- Top cover of a robot's forearm; also carries a connector panel and one pivot of a cable duct. Visible, indoors, 1,200 a year.
- Datum: elbow axis, z above the bed, forearm toward −x.
- Frame rim, z 390: radius 80 at the elbow, 68 about x −275, 64.5 to each side between. M3 threads at (45, ±57), (−110, ±60), (−275, ±61).
- Shaft housing: Ø88.6, passes through at x −275.
- Panel: 96 × 54 mm at x −111, underside z 432, M3 threads at (−153, ±21), (−69, ±20) reached from below; its sockets hang through.
- Duct pivot on the elbow axis: neck Ø43, Ø66 foot pressing from below at z 437.5, four M3 on 56 mm at 45°. The duct turns at z 443.
- Inside: a cable tray up to z 416.5, with 6 mm cables on it.
- Load: half of a 0.5 kg duct; hands on the plugs.

PC-ABS, moulded with a 2.5 mm wall, gives the curved shape and takes a knock. The mould opens straight up, so the wells and the opening for the shaft housing are drafted that way.

The screws span 320 mm from end to end, and mouldings scatter by about 0.1 % in shrinkage, or 0.3 mm. The middle pair therefore has round holes and fixes the cover, while the four end holes are drawn out by 0.6 mm along it. All six heads sit in wells, on 3 mm of plastic close to the frame's rim.

The panel rests on a raised platform at z 432. Its window leaves a tab in each corner for the screws from below. Over the elbow a flared collar rises to z 442, 1 mm under the duct. Its top is sunk to leave a 2.5 mm web, which the pivot's foot and screws clamp. The collar blends into the shell with a 3 mm radius.

CAD program (build123d, mm):

```python
"""Forearm cover."""

import functools
import math
from build123d import *

FOREARM = 275
SEAM_Z = 390
COVER_ROWS = [(390, 68, 64.5, 80, 185), (399, 60, 57, 78.5, 185), (408, 48, 46, 75, 185), (417, 38, 36, 69.5, 185), (426, 30, 28, 61, 185), (435, 23, 21, 49, 185)]
COVER_CROWN = [(-360, 419, 0, -52), (-275, 422, 0, -50), (-160, 428, 0, -44), (-60, 431, 0, -28), (0, 432, 0, -16), (100, 432, 0, -14)]
ELBOW_SEAT = 443  # underside of the duct over the elbow
PANEL_X = -111
PANEL_SIZE = (96, 54)
PANEL_Z = 432
RING_D = 88
CLEAR = {3: 3.4, 4: 4.5, 5: 5.5, 6: 6.6, 8: 9}
SHELL = 2.5
DRAFT = 1.5
CORNER = 1.3  # the mouldings' inside corners have a radius of half the wall


def circle_of(diameter, count, start=0):
    return [(diameter / 2 * math.cos(a), diameter / 2 * math.sin(a)) for a in (math.radians(start + 360 * k / count) for k in range(count))]


def both_sides(*points):
    return [(x, side * y) for x, y in points for side in ((-1, 1) if y else (1,))]


WELL = 3.4
COVER_SCREWS = both_sides((-FOREARM, 61), (-110, 60), (45, 57))
COVER_SLOTS = (0.6, 0.6, 0, 0, 0.6, 0.6)  # the holes at both ends are slots, for the scatter of the cover's shrinkage
COVER_SPRUE = (-35, 0, ELBOW_SEAT - 1)  # a pad in the collar's sunken top, under the duct
PANEL_SCREWS = both_sides((-153, 21), (-69, 20))  # from below
PIVOT_CIRCLE = 56
PIVOT_NECK = 43
PIVOT_SCREWS = circle_of(PIVOT_CIRCLE, 4, 45)


def between(rows, z):
    """The row at height z, on curves that pass through the given rows and never overshoot them."""
    k = min(max(sum(row[0] <= z for row in rows) - 1, 0), len(rows) - 2)
    rates = [[(v - u) / (b[0] - a[0]) for u, v in zip(a, b)] for a, b in zip(rows, rows[1:])]
    slopes = [rates[0], *([2 * p * q / (p + q) if p * q > 0 else 0 for p, q in zip(a, b)] for a, b in zip(rates, rates[1:])), rates[-1]]
    h = rows[k + 1][0] - rows[k][0]
    t = (z - rows[k][0]) / h
    if not 0 <= t <= 1:
        return [v + rate * (z - rows[k + (t > 1)][0]) for v, rate in zip(rows[k + (t > 1)], rates[k])]
    return [(1 + 2 * t) * (1 - t) ** 2 * a + t * (1 - t) ** 2 * h * p + t * t * (3 - 2 * t) * b + t * t * (t - 1) * h * q for a, b, p, q in zip(rows[k], rows[k + 1], slopes[k], slopes[k + 1])]


def inside(rows, z, column, wall):
    """One size of the row at z, less a wall that is measured square to the surface."""
    return min(between(rows, z + wall * math.sin(a))[column] - wall * math.cos(a) for a in (math.radians(k) for k in range(-80, 81, 2)))


def levels(low, high, count):
    return [low + (high - low) * k / (count - 1) for k in range(count)]


def bone_plan(z, far_x, far_r, waist, near_r, far_blend, near_blend):
    """Plan of a link: round ends at far_x and at 0, blended into a straight waist."""
    ends = []
    for x, r, reach in ((far_x, far_r, far_blend), (0, near_r, -near_blend)):
        blend = (reach ** 2 + waist ** 2 - r ** 2) / (2 * (r - waist))
        share = r / (r + blend)
        ends.append(((x + reach * share, (waist + blend) * share), (x + reach, waist), (x - math.copysign(r, reach), 0)))
    with BuildSketch(Plane.XY.offset(z)) as plan:
        with BuildLine():
            for (tx, ty), (wx, wy), tip in ends:
                ThreePointArc((tx, ty), tip, (tx, -ty))
                for side in (1, -1):
                    TangentArc((wx, side * wy), (tx, side * ty), tangent=(math.copysign(1, tx - wx), 0))
            for side in (1, -1):
                Line((ends[0][1][0], side * waist), (ends[1][1][0], side * waist))
        make_face()
    return plan.sketch


def crowned(rows, half, far, radius=0, wall=0, fuller=1):
    """All that lies between a crowned surface and the height far. A row is x, z on the middle plane and their shift at y = +-half.
    The line is a spline, or straight with round corners; wall moves it into the piece."""
    lines = [[Vector(x + dx * edge, z + dz * edge * fuller) for x, z, dx, dz in rows] for edge in (1, 0, 1)]
    middle, way = lines[1], math.copysign(1, lines[1][1].Y - far)
    normals = [Vector(-way * (b - a).Y, way * (b - a).X).normalized() for a, b in zip(middle, middle[1:])]
    shifts = [(a + b) * (wall / (1 + a.dot(b))) for a, b in zip(normals[:1] + normals, normals + normals[-1:])]
    along = [sum((b - a).length for a, b in zip(middle[:k], middle[1:k + 1])) for k in range(len(middle))]
    with BuildPart() as tool:
        for y, line in zip((-half, 0, half), lines):
            line = [p + shift for p, shift in zip(line, shifts)]
            with BuildSketch(Plane.XZ.offset(y)):
                with BuildLine():
                    if radius:
                        FilletPolyline(*line, radius=radius + wall)
                    else:
                        add(Edge.make_spline(line, parameters=along))
                    Polyline(line[-1], (line[-1].X, far), (line[0].X, far), line[0])
                make_face()
        loft()
    return tool.part


def collar(seat, root, wall=0):
    """The flared collar of a cover on which the duct stands; with wall, the room inside it."""
    top, neck = seat - 1, 40 - wall
    with BuildPart() as flare:
        with BuildSketch(Plane.XZ) as section:
            with BuildLine():
                ThreePointArc((root[0] - wall / 2, root[1] - wall), (neck + 5.5 + wall / 4, top - 10 - wall * 0.7), (neck, top - wall * 1.8))
                Polyline((neck, top - wall * 1.8), (0, top - wall * 1.8), (0, root[1] - wall - 5), (root[0] - wall / 2 + 0.3, root[1] - wall - 5), (root[0] - wall / 2, root[1] - wall))
            make_face()
            if wall:
                fillet(section.vertices().sort_by_distance((neck, top))[0], CORNER)
        revolve(axis=Axis.Z)
    return flare.part


def forearm_loft(rows, low, high, count, wall):
    plans = [bone_plan(z, -FOREARM, *(inside(rows, z, k, wall) for k in (1, 2, 3)), 80, between(rows, z)[4]) for z in levels(low, high, count)]
    with BuildPart() as body:
        loft(plans)
    return body.part


@functools.cache
def cover_skin(wall=0):
    """The forearm cover with the panel's platform and the duct's collar; with wall, the room inside it."""
    with BuildPart() as skin:
        add(forearm_loft(COVER_ROWS, SEAM_Z - wall, COVER_ROWS[-1][0], 8, wall))
        add(crowned(COVER_CROWN, 85, 470, wall=wall), mode=Mode.SUBTRACT)
        with BuildSketch(Plane.XY.offset(PANEL_Z - wall)):
            with Locations((PANEL_X, 0)):
                RectangleRounded(PANEL_SIZE[0] + 3 - 2 * wall, PANEL_SIZE[1] + 3 - 2 * wall, 8.5 - wall)
        extrude(amount=-16, taper=-5)
        ceiling = skin.edges().filter_by_position(Axis.Z, PANEL_Z - wall - 0.1, PANEL_Z - wall + 0.1).filter_by_position(Axis.X, PANEL_X - PANEL_SIZE[0] / 2, PANEL_X + PANEL_SIZE[0] / 2)
        fillet(ceiling if wall else skin.edges(Select.NEW), CORNER)
        add(collar(ELBOW_SEAT, (56, 423.5), wall))
        if not wall:
            fillet(skin.edges(Select.NEW), 3)
    return skin.part


def post(x, y, radius, top, low, reach=0, angle=0, draft=DRAFT):
    """A drafted boss from its free end at top to its root at low, drawn out by reach toward a wall."""
    with BuildPart() as boss:
        with BuildSketch(Plane.XY.offset(top)):
            with Locations(Location((x, y), angle) * Pos(reach / 2, 0)):
                SlotCenterToCenter(reach, 2 * radius) if reach else Circle(radius)
        extrude(amount=low - top, taper=-draft)
    return boss.part


def well(x, y, seat, top, way=1, slot=0):
    """The well and hole for a cover screw whose head bears at seat; slot draws the hole out along x."""
    with BuildPart() as cut:
        add(post(x, y, WELL, seat, top, draft=1))
        add(post(x - slot / 2, y, CLEAR[3] / 2, seat - way * 6, seat + way, slot, draft=1))
    return cut.part


def pivot_cuts(seat):
    """The sunken top of a collar, with the holes for a pivot and its screws."""
    with BuildPart() as cuts:
        add(post(0, 0, 37, seat - 3, seat + 2, draft=5))
        fillet(cuts.edges().group_by(Axis.Z)[0], CORNER)
        add(post(0, 0, PIVOT_NECK / 2 + 0.15, seat - 8, seat, draft=1))
        for x, y in PIVOT_SCREWS:
            add(post(x, y, CLEAR[3] / 2, seat - 8, seat, draft=1))
    return cuts.part


@functools.cache
def forearm_cover_room():
    with BuildPart() as room:
        add(cover_skin(SHELL))
        add([post(x, y, WELL + 1.5, SEAM_Z - 3, 435, 14, math.degrees(math.atan2(y, max(x, 0))), draft=1) for x, y in COVER_SCREWS], mode=Mode.SUBTRACT)
    return room.part


def forearm_cover_cuts():
    with BuildPart() as window:
        with BuildSketch(Plane.XY.offset(PANEL_Z - SHELL - 1)) as outline:
            with Locations((PANEL_X, 0)):
                RectangleRounded(PANEL_SIZE[0] - 7, PANEL_SIZE[1] - 4, 4)
            for x, y in PANEL_SCREWS:  # corner tabs
                with Locations((x + math.copysign(5, x - PANEL_X), y + math.copysign(5, y))):
                    RectangleRounded(19, 19, 4, mode=Mode.SUBTRACT)
            with Locations(*PANEL_SCREWS):
                Circle(CLEAR[3] / 2)
        extrude(amount=SHELL + 2)
    x, y, z = COVER_SPRUE
    with BuildPart() as sunken:
        add(pivot_cuts(ELBOW_SEAT))
        add(post(x, y, 3, z, z - 3, 3, 180, draft=10), mode=Mode.SUBTRACT)
    return [window.part, sunken.part, post(-FOREARM, 0, RING_D / 2 + 0.3, 400, 440, draft=0.7), *(well(x, y, SEAM_Z + SHELL + 0.5, 440, slot=slot) for (x, y), slot in zip(COVER_SCREWS, COVER_SLOTS))]


with BuildPart() as cover:
    add(cover_skin())
    add(forearm_cover_room(), mode=Mode.SUBTRACT)
    add(forearm_cover_cuts(), mode=Mode.SUBTRACT)

result = cover.part
```
